One straight member carries each side of a camera aircraft on its skid. It leans 25° from upright. Measured along it from the skid's axis, the lower fitting seats it at 10 mm and grips up to 39 mm; the upper fitting grips from 267.5 mm to a shoulder at 300 mm. Both clamp a tube of nominal 25 mm outside diameter. The lower is bored 25.1 mm and has two slits; the upper is bored 25 mm H7 and has one slit 0.5 mm wide, so there the play must come off the tube.

Twist is held by four 2.4 mm blind rivets below, at 17 and 30 mm, 50° either side of straight aft, and by an M4 bolt above, level fore and aft, at 292 mm.

In the worst landing 140 N acts upward on a foot 164 mm ahead of or behind the leg. At the upper fitting's mouth this makes 26.1 N m of bending, with 9.7 N m of twist. Low mass and low price matter, as does wet grass. 4,000 a year.

Bending at the upper fitting decides the wall. A 25 x 0.5 mm tube has a section modulus of 231 mm³, so 26,100 / 231 = 113 MPa, less than half the yield of 6061-T6. It weighs about 30 g; a 1 mm wall would nearly double that.

The tube is sawn to 290 mm, which fills the space between the two seats. Its outside diameter is ordered at 24.90 to 24.98 mm, measured over the anodising, so that it slides into the upper seat. Closing the slit there takes up to 0.5 / π = 0.16 mm off the bore, from 25.02 to 24.86 mm at the widest, which still grips the thinnest tube. Four 2.6 mm holes take the rivets, at 7 and 20 mm from the lower end. Each rivet carries about 9,700 / (4 x 12.5) = 194 N of the twist. Two 4.1 mm holes, 8 mm from the top, fit the M4 bolt closely, so that it works in shear with little slack. The holes lie inside the fittings, which support the thin wall there. Black anodising protects the surface.

The model, in CadQuery:

```python
"""Leg tube, along +X from its lower end, which lies 10 mm up the leg from the skid's axis; +Y points aft."""

import cadquery as cq

TUBE_D, TUBE_WALL = 25, 0.5  # outside diameter and wall
LEG_L = 290
M4_CLOSE = 4.1
RIVET_HOLE = 2.6
TEE_STOP = 10
TEE_RIVETS = [(x, angle) for x in (17, 30) for angle in (-40, -140)]  # along and round the leg, at the rear; they take its twist
LEG_BOLT_AT = 8
LEG_HOLES = [*[(x - TEE_STOP, angle, RIVET_HOLE) for x, angle in TEE_RIVETS], *[(LEG_L - LEG_BOLT_AT, angle, M4_CLOSE) for angle in (90, -90)]]
d = TUBE_D
wall = TUBE_WALL
length = LEG_L
holes = LEG_HOLES

part = cq.Workplane("YZ").circle(d / 2).circle(d / 2 - wall).extrude(length)
for x, angle, hole in holes:
    drill = cq.Workplane("XY", origin=(x, 0, d / 4)).circle(hole / 2).extrude(d / 2)
    part = part.cut(drill.rotate((0, 0, 0), (1, 0, 0), angle))

result = part
```
